The idle wheel of a cargo trailer runs on a fixed stub axle, which must not turn in its frame plate. Design the piece that stops it.

Datum: the axle's centre, x forward. The axle's seat is 20 mm across with two flats 17 mm apart, facing fore and aft. Its 30 mm shoulder clamps your part against the frame plate when the nut behind the plate is tightened. The space from plate to shoulder is 5 mm. The plate has M6 threads at x = 36 and x = 98, level with the axle.

The part sits in a notch of the plastic body, from 30 mm behind the axle to 114 mm ahead and up to 50 mm above it. Running torque is bearing drag only. Allow 20 N m while the nut is run up, before the shoulder grips. Expect rain and road salt. We need 20 a year.

The torque is small, but the part is clamped in the wheel's load path and stands in salt spray. It is therefore flat 5 mm stainless steel 304, laser cut and tumbled, with no coating to wear off under the shoulder.

The hole copies the axle: a 20.3 mm circle cut to 17.25 mm between flats, which slides on with little play. Just under 7 mm of metal stays round it at the narrowest place, and the head is wide enough for the whole 30 mm shoulder to bear on.

Two 6.6 mm holes take the M6 screws. With 20 N m shared in proportion to distance, the far screw sees 20,000 x 98 / (36² + 98²) = 180 N. The arm tapers from 36 mm toward 24 mm because the far end carries only that. It ends at x = 110, 4 mm short of the notch.

CAD program (CadQuery, mm):

```python
"""Axle arm."""

import cadquery as cq

ARM_T = 5
ARM_SCREWS = [(36, 0), (98, 0)]
AXLE_ARM = [(-19, 18, 17), (-19, -18, 17), (110, -12, 11), (110, 12, 11)]
AXLE_SEAT = 20
AXLE_FLATS = 17

CLEAR = {3: 3.4, 4: 4.5, 5: 5.5, 6: 6.6, 8: 9}
corners = AXLE_ARM
holes = ARM_SCREWS

seat = (
    cq.Workplane("XY")
    .circle(AXLE_SEAT / 2 + 0.15)
    .extrude(ARM_T)
    .intersect(cq.Workplane("XY").rect(AXLE_FLATS + 0.25, 2 * AXLE_SEAT).extrude(ARM_T))
)

arm = (
    cq.Workplane("XY")
    .polyline([(x, y) for x, y, _ in corners])
    .close()
    .extrude(ARM_T)
    .edges("|Z").edges("<X").fillet(corners[0][2])
    .edges("|Z").edges(">X").fillet(corners[2][2])
    .cut(seat)
    .faces(">Z").workplane(origin=(0, 0, 0))
    .pushPoints(holes)
    .hole(CLEAR[6])
)

result = arm
```
